Closing the drive bay of an indoor robot from below, this plate has its underside 26 mm above the floor, and any one of its castors may push up with the robot's whole 172 N when it is tipped. Measured from the robot's centre with angles from the rear, three wheels (100 across, 37 wide, axles 50 high) stand at radius 143 and 0, 120 and 240°, each between uprights at radii 93–105 and 165–173 that have 12 mm tenons 2.5 high and M4 screws 20.5 either side; M6 castors sit at radius 162 (60, 180, 300°), drop sensors with 10 mm noses and M3 screws 26 apart at radius 158 (70, 190, 310°), and a tray hangs on M4 screws at radius 150 (35, 85, 155, 205, 275, 325°). A screwdriver must reach skirt screws above at radius 170 (40, 78, 166, 194, 282, 320°), and tray clips rise at radius 172.5 (23, 40°); 1,500 a year.

The castors load this plate hardest. A castor stands about 95 mm outside the line through the nearest upright screws, those of the two inner uprights beside it, where some 200 mm of plate is left between two wheel slots. In 3 mm steel, 172 N x 95 mm over 300 mm³ is 54 MPa.

The plate is galvanised steel, laser cut and left flat, with only the drop sensors' M3 threads drilled and tapped afterwards. The wheels are up to 91 mm long at this height, so their slots are 42 x 98. The tray's screws get clinch nuts in 5.4 mm holes, so they can be driven blind from below.

Seven notches 12 mm wide, open at the rim, let the screwdriver up to the skirt's screws and pass the tray's clips. One of them, at 40°, does both jobs. A 110 mm hole opens the middle.

The model, in CadQuery:

```python
"""Chassis."""

import math
import cadquery as cq

CLEAR = {2.9: 3.4, 3: 3.4, 3.5: 4, 4: 4.5, 6: 6.6}
CLINCH = {3: 4.2, 4: 5.4}  # holes for self-clinching nuts and standoffs
PLATE = 3
TRAY_CUP_R, TRAY_CUP_AT = 150, (35, 85, 155, 205, 275, 325)
TRAY_BOSS_AT = (23, 40)
SKIRT_BOSS_R, SKIRT_BOSS_AT = 170, (40, 78, 166, 194, 282, 320)
WHEEL_AT = (0, 120, 240)
WHEEL_U = 143
HUB_W = 44
CHASSIS_Z = 26
CHASSIS_R = 178
MOTOR_PLATE_T = 12
BEARING_PLATE_T = 8
UPRIGHT_SCREW_Y = 20.5
TENON_W = 12
MOTOR_U, BEARING_U = 93, WHEEL_U + HUB_W / 2
DROP_R = 158
DROP_AT = (70, 190, 310)
SENSOR_PITCH = 26
CASTOR_R = 162
CASTOR_AT = (60, 180, 300)


def polar(r, angle):
    return r * math.cos(math.radians(angle)), r * math.sin(math.radians(angle))


def ring(r, angles):
    return [polar(r, a) for a in angles]


def turned(angles, points):
    return [
        cq.Location((0, 0, 0), (0, 0, 1), a) * cq.Location((x, y, 0))
        for a in angles
        for x, y in points
    ]


def per_wheel(points):
    """Points given for the rear wheel's drive, repeated for all three."""
    return turned(WHEEL_AT, points)


def per_sensor(r, angles):
    return turned(angles, [(r, s * SENSOR_PITCH / 2) for s in (-1, 1)])


UPRIGHT_SCREWS = [(u, s * UPRIGHT_SCREW_Y) for u in (MOTOR_U + MOTOR_PLATE_T / 2, BEARING_U + BEARING_PLATE_T / 2) for s in (-1, 1)]


def drive_plate(r, wheel_slot, screw_hole):
    """A disc with slots for the wheels and for the uprights' tenons, and the holes of the uprights' screws."""
    base = cq.Workplane("XY", origin=(0, 0, CHASSIS_Z))
    wheel_slots = (
        base.pushPoints(per_wheel([(WHEEL_U, 0)]))
        .rect(HUB_W - 2, wheel_slot)
        .extrude(PLATE)
        .edges("|Z")
        .fillet(4)
    )
    return (
        cq.Workplane("XY", origin=(0, 0, CHASSIS_Z))
        .circle(r)
        .extrude(PLATE)
        .cut(wheel_slots)
        .pushPoints(per_wheel([(MOTOR_U + MOTOR_PLATE_T / 2, 0)]))
        .rect(MOTOR_PLATE_T + 0.3, TENON_W + 0.3)
        .cutBlind(PLATE)
        .pushPoints(per_wheel([(BEARING_U + BEARING_PLATE_T / 2 - 0.85, 0)]))
        .rect(BEARING_PLATE_T + 2.6, TENON_W + 0.3)
        .cutBlind(PLATE)
        .pushPoints(per_wheel(UPRIGHT_SCREWS))
        .circle(screw_hole / 2)
        .cutBlind(PLATE)
    )


chassis = (
    drive_plate(CHASSIS_R, 98, CLEAR[4])
    .pushPoints([(0, 0)])
    .circle(55)
    .cutBlind(PLATE)
    # lets a driver reach the skirt's screws, and passes the tray's clips
    .pushPoints(turned(sorted({*SKIRT_BOSS_AT, *TRAY_BOSS_AT}), [(SKIRT_BOSS_R + 5, 0)]))
    .slot2D(10 + 12, 12)
    .cutBlind(PLATE)
    .pushPoints(ring(CASTOR_R, CASTOR_AT))
    .circle(CLEAR[6] / 2)
    .cutBlind(PLATE)
    .pushPoints(ring(DROP_R, DROP_AT))
    .circle(5.5)
    .cutBlind(PLATE)
    .pushPoints(per_sensor(DROP_R, DROP_AT))
    .circle(3 / 2)
    .cutBlind(PLATE)
    .pushPoints(ring(TRAY_CUP_R, TRAY_CUP_AT))
    .circle(CLINCH[4] / 2)
    .cutBlind(PLATE)
)

result = chassis
```
